A robot's nose is a plastic block, 182 wide and 57 deep, with a laser scanner above it. Design the piece on top of the block that takes knocks before the scanner's round window does. It also closes the block's cable groove and is the upper seat of two castor springs.

Measure from the middle of the block's front edge, at its top face.

- Threads in the block: M5 at x ±52 and ±78, 13 and 42 behind the edge.
- Scanner window: radius 38, centre 16 behind the edge, lower end 8 above the block.
- Springs: 12 across, at x ±16, 25 behind the edge, pushing up with 140 N together.
- A post stands against the block's rear face.

Dry indoor use; 60 a year.

The scanner window overhangs the block, so the guard has to follow it forward. I take the block's rectangle, shortened by 0.5 at the rear to 182 x 56.5, and join a disc of radius 40 to it, centred 15 behind the front edge. The disc reaches 25 ahead of the block: 3 in front of the window and 2 at its sides. Radii of 8 blend disc and rectangle, so there is no sharp notch where a blow would start a crack.

The nose is the robot's foremost edge, about 120 above the floor, where it meets ankles, and a laser leaves it sharp. So the plate's outline is rounded to 1 all round, above and below. The rear edge stays 0.5 clear of the post: flush with the block's it would have no play, and a plate that sits only 0.1 too far back would hold the block off the post.

It is laser-cut from 5 mm 6061-T6, and a corner-rounding cutter then follows its outline on both faces. That leaves 3 under the window. The M5 countersinks are 2.9 deep, which leaves 2.1 under the heads, and nothing stands up into the scanner's view.

Eight screws spread knocks over the soft plastic threads. The springs' 140 N is 18 N a screw on average. The plate is left solid above the springs and the cable groove, and so serves as seat and lid without another piece.

The part in FreeCAD (millimetres):

```python
"""Guard plate, in the robot's coordinates: the middle of the block's front edge, at its top face, lies at (0, -242, 118), and the front is toward -y."""

import FreeCAD as App
import Part
from FreeCAD import Vector

SIDES = (1, -1)
CLEARANCE = {3: 3.4, 4: 4.5, 5: 5.5, 6: 6.6, 8: 9, 10: 11}
SUNK_HEAD = 2.24  # ISO 10642: head over thread diameter
BEAM_FRONT = -185
SCANNER_W = 80
BLOCK_X, BLOCK_FRONT, BLOCK_Z = 91, -242, (78, 118)
GUARD_T, GUARD_NOSE, GUARD_ROUND = 5, -267, 1
GUARD_REAR = BEAM_FRONT - 0.5  # clear of the post, on which the block seats
GUARD_SCREWS = [(s * x, y) for s in SIDES for x in (52, 78) for y in (-229, -200)]


def hole(shape, places, d, depth, lead_in=0):
    for p in places:
        shape = shape.cut(Part.makeCylinder(d / 2, depth, p - Vector(0, 0, depth)))
        if lead_in:
            shape = shape.cut(Part.makeCone(d / 2, d / 2 + lead_in, lead_in, p - Vector(0, 0, lead_in)))
    return shape


def countersink(shape, places, d, depth):
    return hole(shape, places, CLEARANCE[d], depth, (SUNK_HEAD * d - CLEARANCE[d]) / 2)


def upright_edges(shape):
    return [e for e in shape.Edges if e.BoundBox.ZLength > GUARD_T / 2]


plate = Part.makeBox(2 * BLOCK_X, GUARD_REAR - BLOCK_FRONT, GUARD_T, Vector(-BLOCK_X, BLOCK_FRONT, BLOCK_Z[1]))
plate = plate.makeFillet(4, upright_edges(plate))
nose = Part.makeCylinder(SCANNER_W / 2, GUARD_T, Vector(0, GUARD_NOSE + SCANNER_W / 2, BLOCK_Z[1]))
plate = plate.fuse(nose).removeSplitter()
plate = plate.makeFillet(8, [
    e for e in upright_edges(plate)
    if abs(e.CenterOfMass.y - BLOCK_FRONT) < 0.01 and abs(e.CenterOfMass.x) < SCANNER_W
])
rims = [e for e in plate.Edges if e.BoundBox.ZLength < GUARD_T / 2]
plate = plate.makeFillet(GUARD_ROUND, rims)  # the nose meets ankles
plate = countersink(plate, [Vector(x, y, BLOCK_Z[1] + GUARD_T) for x, y in GUARD_SCREWS], 5, GUARD_T)

result = plate
Part.show(result)
```
